Each leg of a conveyor stand joins a castor to the frame and slides to set the height.

- It slides in a sleeve 110 mm high, bored 25.4 mm square, without turning.
- At least 85 mm must stay inside, and the user must see that limit.
- Travel from the castor touching the sleeve: at least 122 mm, being 70 of adjustment plus the 52 that front and rear sleeves differ in height.
- The castor is 100 mm high. It screws into a steel insert with a 20 mm round body and a flange, 22 mm square and 3 mm thick, that closes the leg's foot.
- A plug with a 4 mm head closes the top, which must pass under 350 mm.
- The load is 527 N, acting up to 31 mm off the leg's axis.
- The clamp presses one side with 5 kN, spread over the leg's width and 29 mm of its length.
- 1,200 a year; indoors, some oil.

Travel and overlap set the length. With the insert's 3 mm flange the leg is 214 mm long: 85 mm stays in the sleeve and 129 mm can travel, 7 mm more than asked. On its castor and with its plug it stands 100 + 214 + 4 = 318 mm high, under the 350 mm limit.

It is 25 x 25 x 2 mm S355 tube, sawn to 211 mm. The square section stops it turning, with 0.2 mm of play a side. The 21 mm bore takes the insert's body, and the flange leaves a step all round for the weld. Zinc plating follows the welding; it is thin enough for the sliding fit.

A 5 mm hole through one wall, 85 mm from the top, appears under the sleeve at the limit.

The clamp plate spans the whole width, so the side walls take its force: 5,000 / (2 × 2 × 29) = 43 MPa. The castor's offset bends the leg, most severely where the hole is at the sleeve's mouth: 527 × 31 / 1,060 mm³ = 15 MPa.

CAD program (build123d, mm):

```python
"""Leg."""

from build123d import *

POINT = 0.3  # length of a drill's point, in diameters
WALL, INSIDE_R = 2, 1
PLUG_OUT = 3
LEG, LEG_L = 25, 214
LEG_GRIP, MARK_D = 85, 5  # least length of leg in its sleeve: a witness hole then appears under it
DOWN = (Align.CENTER, Align.CENTER, Align.MAX)


def facing(point, normal):
    return Plane(point, z_dir=normal).location


def sunk(normal, points, d, depth, head=0):
    """Holes into a face: mouth, outward normal, diameter, depth, countersink."""
    return [(point, normal, d, depth, head) for point in points]


def drill(holes):
    for point, normal, d, depth, head in holes:
        with Locations(facing(point, normal)):
            Cylinder(d / 2, depth, align=DOWN, mode=Mode.SUBTRACT)
            with Locations((0, 0, -depth)):
                Cone(0, d / 2, POINT * d, align=DOWN, mode=Mode.SUBTRACT)
            if head:
                Cone(0, head / 2, head / 2, align=DOWN, mode=Mode.SUBTRACT)


def tube(w, h, start, end, plane=Plane.XY, wall=WALL):
    with BuildPart() as length:
        with BuildSketch(plane.offset(start)):
            RectangleRounded(w, h, wall + INSIDE_R)
            RectangleRounded(w - 2 * wall, h - 2 * wall, INSIDE_R, mode=Mode.SUBTRACT)
        extrude(amount=end - start)
    return length.part


LEG_HOLES = sunk((1, 0, 0), [(LEG / 2, 0, LEG_L - LEG_GRIP)], MARK_D, 3 * WALL)

with BuildPart() as leg:
    add(tube(LEG, LEG, PLUG_OUT, LEG_L))
    drill(LEG_HOLES)

result = leg.part
```
